A lift carriage runs up and down between two upright tracks; design one of them. The carriage has two steel rollers on this side, 79 mm in diameter and 28 mm wide, one 640 mm above the other. At the bottom of the 920 mm travel the lower one's axis is 110 mm above the floor. A 2,000 kg load overhangs in front, so one roller presses forwards and the other backwards with 9 kN each. From the carriage's flat side plate, the rollers' mid-plane is 21 mm out, and sideways thrust pads reach 42 mm out. The track must not touch that plate. It stands between steel end plates at 22 and 1,776 mm above the floor, in cement dust. The year's need is 120.

Each roller needs a running face in front and behind, and the pads need one at the side. A channel gives all three, so the track is a sawn length of 100 x 50 x 10, 1,754 mm long. Standard channel of this size has flanges of only 8.5 mm, so this one is a special order. The flanges are 80 apart inside, which leaves a 79 roller 1 mm of play. With its edges 3 mm from the carriage plate, the web lies 1 mm beyond the pads.

The flange decides the steel. A roller presses 22 mm from the web; spread over 44 mm that gives 9,000 x 22 / (44 x 10² / 6) = 270 MPa. S235 would yield, so it is S355, with a factor of 1.3. Bending of the whole track between its ends is mild: 3.4 kN m on 49,200 mm3 is 68 MPa.

The part in CadQuery (millimetres):

```python
"""Mast track, upright. z = 0 is its lower end, 22 mm above the floor."""

import cadquery as cq

HEIGHT = 1850
TUBE = 60
SILL_T = 12
PLATE_T = 10
MAST_W = 100
MAST_FLANGE = 50
MAST_WALL = 10
SHIM_T, MAST_SHIMS = 2, 2  # shims take up the tolerance of the welded tower
MAST_TOP = HEIGHT - TUBE - MAST_SHIMS * SHIM_T
MAST_L = MAST_TOP - SILL_T - 2 * PLATE_T


def channel_section(w, h, wall):
    return cq.Workplane("XY").polyline(
        [
            (-w / 2, 0),
            (w / 2, 0),
            (w / 2, h),
            (w / 2 - wall, h),
            (w / 2 - wall, wall),
            (-w / 2 + wall, wall),
            (-w / 2 + wall, h),
            (-w / 2, h),
        ]
    ).close()


result = channel_section(MAST_W, MAST_FLANGE, MAST_WALL).extrude(MAST_L)
```
